A servo motor's stator is a ring of twelve separate teeth, 48 mm in bore, 76.09 mm outside and 44 mm long, and this is one sheet of one tooth, covering 30° of the ring. Each tooth is wound before the ring is closed, with 41 turns of 0.75 mm wire over film liners, and must then lock to its neighbours; an aluminium frame presses the ring together from outside. On the tooth's centre line, measured from the motor's axis, a 2.5 mm pin at 38.5 mm must pass, and the end insulator's peg, 1.65 x 1.05 mm with its length along the tooth, enters at 34.6 mm. The field alternates at up to 400 Hz, and the motors need about 63 million sheets a year.

Sixty-three million sheets a year means a progressive die, and 400 Hz means thin insulated steel: 0.5 mm M400-50A, 88 sheets to a tooth.

The tooth is 6.8 mm wide. The fluxes of neighbouring teeth are 120 electrical degrees apart, so the yoke's flux peaks at 1/√3 of a tooth's, and the yoke would need 3.9 mm to match the tooth. It has 3.5 mm at its thinnest, beside the joint, and runs 13% denser there than the tooth: about 1.5 T from the magnets' 0.4 mWb in each tooth, which this steel still carries. The slot runs from 25.2 to 33.4 mm and narrows to a 1.8 mm mouth, which can be that small because no wire has to pass through it.

A round tongue of 0.8 mm radius on a 1.25 mm neck slides endwise into the next tooth's socket with 0.01 mm of play, and cannot pull out sideways. Two half-shears, 0.3 mm high and 0.02 mm oversize, press each sheet into the last one, so finished teeth leave the die. If every sheet had them, each tooth would also lock to the one before it. So the die has punches that pierce both spots right through, 1.2 mm wide, in the first sheet of each tooth: that sheet has no pegs to press into the tooth before, and its holes hold the second sheet's pegs with the same 0.02 mm. The program builds both sheets, and its result is the common one. The pin's notch is in every sheet, which lets one die make them all. The peg's slot lies along the tooth, out of the flux's way.

The part in build123d (millimetres):

```python
"""Lamination."""

import functools
import math
from build123d import *

STATOR_SEAT_D = 76
DOWEL_D = 2.5
DOWEL_R = 38.5
DOWEL_PLAY = 0.1
TEETH = 12
LAMINATION_T = 0.5
STATOR_BORE, SHRINK_FIT = 48, 0.09  # the frame is shrunk onto the ring of teeth; at 103 C, rated load in a room of 40, heat takes 0.07 of the fit
TOOTH_W, SHOE_BACK, YOKE_FACE, SLOT_OPENING, SLOT_CORNER_R = 6.8, 25.2, 33.4, 1.8, 0.5
TONGUE_AT_R, TONGUE_R, TONGUE_OUT, TONGUE_PLAY = 36.3, 0.8, 0.5, 0.01
INTERLOCK_XS, INTERLOCK_D, INTERLOCK_H, INTERLOCK_FIT = (27, 31.5), 1.2, 0.3, 0.02
PEG_R = 34.6
PEG_LONG = 1.8
PEG_WIDE = 1.2
HALF_PITCH = 180 / TEETH


def polar(r, angle):
    return r * math.cos(math.radians(angle)), r * math.sin(math.radians(angle))


INTERLOCK_POINTS = [(x, 0) for x in INTERLOCK_XS]


def level(z):
    return Plane.XY.offset(z)


def discs(points, d, z):
    with BuildSketch(level(z)) as circles:
        with Locations(*points):
            Circle(d / 2)
    return circles.sketch


def sector(outside, bore, z=0):
    """One tooth's share of a ring; the tooth points along x."""
    with BuildSketch(level(z)) as share:
        Polygon((0, 0), polar(outside, -HALF_PITCH), polar(outside, HALF_PITCH), align=None)
        Circle(outside / 2, mode=Mode.INTERSECT)
        Circle(bore / 2, mode=Mode.SUBTRACT)
    return share.sketch


def tooth_outline():
    with BuildSketch() as tooth:
        add(sector(STATOR_SEAT_D + SHRINK_FIT, STATOR_BORE))
        with GridLocations(0, TOOTH_W + 10, 1, 2):
            with Locations(((SHOE_BACK + YOKE_FACE) / 2, 0)):
                RectangleRounded(YOKE_FACE - SHOE_BACK, 10, SLOT_CORNER_R, mode=Mode.SUBTRACT)
        with PolarLocations(STATOR_BORE / 2, 2, -HALF_PITCH, 4 * HALF_PITCH):
            Rectangle(6, SLOT_OPENING, mode=Mode.SUBTRACT)
        # A round dovetail, 1.6 wide on a neck of 1.25, locks each tooth to the next.
        with PolarLocations(TONGUE_AT_R, 1, HALF_PITCH), Locations((0, TONGUE_OUT)):
            Circle(TONGUE_R)
        with PolarLocations(TONGUE_AT_R, 1, -HALF_PITCH), Locations((0, TONGUE_OUT)):
            Circle(TONGUE_R + TONGUE_PLAY, mode=Mode.SUBTRACT)
        # notch for the frame's dowel
        with Locations((DOWEL_R, 0)):
            Circle((DOWEL_D + DOWEL_PLAY) / 2, mode=Mode.SUBTRACT)
    return tooth.sketch


@functools.cache
def make_lamination(first=False):
    """One sheet of a tooth; the first that the die makes for each tooth has holes in place of half-shears."""
    with BuildPart() as lamination:
        with BuildSketch():
            add(tooth_outline())
            with Locations((PEG_R, 0)):
                SlotOverall(PEG_LONG, PEG_WIDE, mode=Mode.SUBTRACT)
        extrude(amount=LAMINATION_T)
        if first:
            # pierced right through, so that it takes the second sheet's pegs but doesn't lock to the tooth before
            extrude(discs(INTERLOCK_POINTS, INTERLOCK_D, 0), amount=LAMINATION_T, mode=Mode.SUBTRACT)
        else:
            # two half-shears: the die presses their pegs into the pits or holes of the sheet before
            extrude(discs(INTERLOCK_POINTS, INTERLOCK_D + INTERLOCK_FIT, LAMINATION_T), amount=INTERLOCK_H)
            extrude(discs(INTERLOCK_POINTS, INTERLOCK_D, 0), amount=INTERLOCK_H, mode=Mode.SUBTRACT)
    return lamination.part


first_sheet = make_lamination(first=True)  # one for each tooth
result = make_lamination()
```
